A castor's swivel is a stack that one pivot must hold together for good while the middle of it turns freely. Measure upward from the underside of the bottom cup.

The cup is 0.8 mm sheet with a 5.7 mm hole. Above it come a ring of 2.5 mm balls, whose inner edge is 2.95 mm from the axis, then the turning fork with a 5.9 mm hole, and more balls. On top is a fixed 1 mm steel plate with a 4.1 mm hole. Its underside must stay 5.76 mm up: closer and the balls bind, further and the castor rattles.

Over the plate there is room 4.8 mm out from the axis and 2.8 mm high. The car's 6 N comes up through a wheel 15 mm off the axis. It presses the fork against the upper balls, which run 6.6 mm out, and tips it against the lower ones, 4.2 mm out, so the pivot is pulled with about 5 N. The pivot also takes side knocks, and the fork's weight when the car is lifted. 10,000 a year.

The 5.76 mm is what matters, and closing the joint must not change it. I therefore give the rivet a shoulder at that height. The shank is 5.6 mm across and the tail above it 4 mm, so the plate rests on the step, and the step takes the force when the tail is set. That force must stay small: to squeeze the whole 6 mm head at once takes about 28 mm² x 500 MPa = 14 kN, and the soft shank, 25 mm² at some 300 MPa, yields at about 7 kN and would shorten. The tail is therefore set by orbital riveting, which works the head a little at a time, at under 5 kN.

At 5.6 mm the shank passes the cup's hole and stays 0.15 mm inside the ring of balls. The head below is 8 mm across and 1.4 mm high, enough to carry the cup and its 5 N. The set head is 6 mm across and 0.9 mm high, well inside the room over the plate.

The part is cold-headed from soft C10C steel: the tail is extruded and the head upset without cutting, and the metal is still ductile enough to be set at assembly. The program shows the rivet after setting. It is made with a plain 4 mm tail that stands 3 mm above the shoulder: 1 mm fills the plate's hole and 2 mm make the set head.

The part in build123d (millimetres):

```python
"""King rivet, drawn as set. Stands on the face that carries the cup; the shoulder sets the play of both races."""

from build123d import *

TYRE_R = 33.5
AXLE_Z = TYRE_R
BOLT_PITCH = 17.5
BLOCK_EDGE = 3.5
BASE_Z = AXLE_Z + BOLT_PITCH / 2 + BLOCK_EDGE
SPACER_L = 10
SHEET_T = 1
DISH_DEPTH = 2.8
BALL_D = 2.5
RACE_DEPTH = 0.7
CUP_T, KING_D, KING_TAIL_D, KING_HEAD_D, KING_HEAD_H = 0.8, 5.6, 4, 8, 1.4
KING_SET = (6, 0.9)  # the head that is upset over the plate: across, high
BALL_PLAY = 0.02
RACE_PLAY = 0.3
PLATE_Z = BASE_Z - SPACER_L
UPPER_BALL_Z = PLATE_Z - DISH_DEPTH - SHEET_T + RACE_DEPTH - BALL_D / 2 - BALL_PLAY
FORK_Z = UPPER_BALL_Z - BALL_D / 2 - BALL_PLAY + RACE_DEPTH
LOWER_BALL_Z = FORK_Z - SHEET_T - BALL_D / 2 - RACE_PLAY
CUP_Z = LOWER_BALL_Z - BALL_D / 2 - BALL_PLAY - CUP_T
KING_SHOULDER = PLATE_Z - DISH_DEPTH - SHEET_T - CUP_Z


def outline(*corners, plane=Plane.XZ):
    """A closed outline through corners (u, v) or (u, v, radius)."""
    with BuildSketch(plane) as sketch:
        with BuildLine():
            Polyline(*[c[:2] for c in corners], close=True)
        make_face()
        for c in corners:
            if len(c) == 3:
                fillet(sketch.vertices().sort_by_distance((c[0], c[1], 0))[0], c[2])
    return sketch.sketch


top = KING_SHOULDER + SHEET_T
with BuildPart() as rivet:
    revolve(outline((0, -KING_HEAD_H), (KING_HEAD_D / 2, -KING_HEAD_H, 0.5), (KING_HEAD_D / 2, 0), (KING_D / 2, 0), (KING_D / 2, KING_SHOULDER),
                    (KING_TAIL_D / 2, KING_SHOULDER), (KING_TAIL_D / 2, top), (KING_SET[0] / 2, top), (KING_SET[0] / 2, top + KING_SET[1], 0.5), (0, top + KING_SET[1])), Axis.Z)

result = rivet.part
```
